Growers hang a light weeding tool between the front and rear wheels on each side of their tractor. A bracket on the front arm holds it.

Datum: u forward along the arm from its pivot, v up from the arm's axis.
- The arm is a steel box tube, 203.2 mm high with 10 mm corners. Its flat outboard side is free for welding from u 460 to 590, below v −20.
- A collar at u 590 to 600 stands 10 mm proud of the tube all round.
- The arm cylinder's pin is under the tube at (535, −187). Its head is 38 mm across, and it is drawn outboard.
- The tool's flange, 160 × 150 × 12.7 mm, bolts on the outboard face, centred at (670, −235). It has four M12 × 25 bolts at ±58 and ±53 mm.
- Tool: 50 kg, centred 150 mm outboard, with 500 N of drag at the ground, 0.8 m below the arm.
- 40 a year; stones and mud.

The tool hangs ahead of the place where the bracket can be welded, and a collar is in between. A cranked flat plate gets round it. It is laser-cut from 12.7 mm S355.

The upper part lies on the tube's side from u 470 to 585 and stops 5 mm short of the collar. Below the tube the plate turns forward, 6 mm under the collar, and widens to a pad 180 mm long for the flange. Its rear edge slopes, and clears the head of the cylinder's pin by 9 mm. An M12 × 25 bolt has 12.3 mm left after the flange, so it threads into the plate without a nut.

The narrowest place is the neck under the collar, about 60 mm wide. Drag gives 0.4 kNm there, or 52 MPa. The tool's offset weight adds 74 Nm across the plate, or 46 MPa. The drag is offset as far and twists the neck with 75 Nm, or 27 MPa of shear. Together that is about 110 MPa, so there is margin for a stone. Generous radii of 30 and 40 mm keep the rear edge free of notches. The corner under the collar has only 12 mm, on the side that the drag pulls. It about doubles the drag's stress, which makes about 160 MPa there, still under half of the steel's 355 MPa.

The part in FreeCAD (millimetres):

```python
"""Tool holder."""

import math
import FreeCAD as App
import Part
from FreeCAD import Vector

T13 = 12.7
SLEEVE_H = 203.2
SLEEVE_AT = (75, 590)
HOLDER_AT = (670, -235)
HOLDER_BOLTS = [(u, v) for u in (-58, 58) for v in (-53, 53)]


def bends(corners):
    """For each corner: where its arc starts, its middle and where it ends."""
    out = []
    for k, (u, v, r) in enumerate(corners):
        here = Vector(u, v, 0)
        before = Vector(*corners[k - 1][:2], 0)
        after = Vector(*corners[(k + 1) % len(corners)][:2], 0)
        a, b = (here - before).normalize(), (after - here).normalize()
        turn = a.getAngle(b)
        run = r * math.tan(turn / 2)
        middle = here + (b - a).normalize() * (r * (1 / math.cos(turn / 2) - 1))
        out.append((here - a * run, middle, here + b * run))
    return out


def outline(corners):
    """The face inside corners (u, v, radius)."""
    arcs = bends(corners)
    edges = []
    for (start, middle, end), following in zip(arcs, arcs[1:] + arcs[:1]):
        edges.append(Part.Arc(start, middle, end).toShape())
        edges.append(Part.LineSegment(end, following[0]).toShape())
    return Part.Face(Part.Wire(edges))


(u, v), mouth, under = HOLDER_AT, SLEEVE_AT[1] - 5, -SLEEVE_H / 2
profile = outline([
    (mouth - 115, -25, 10),
    (mouth - 115, under, 30),
    (u - 90, v + 50, 40),
    (u - 90, v - 85, 20),
    (u + 90, v - 85, 20),
    (u + 90, v + 85, 20),
    (mouth, under - 16, 12),
    (mouth, -25, 10),
])
profile.translate(Vector(0, 0, -T13 / 2))
holder = profile.extrude(Vector(0, 0, T13))
for du, dv in HOLDER_BOLTS:
    holder = holder.cut(Part.makeCylinder(12 / 2, T13 + 2, Vector(u + du, v + dv, -T13 / 2 - 1)))

result = holder
Part.show(result)
```
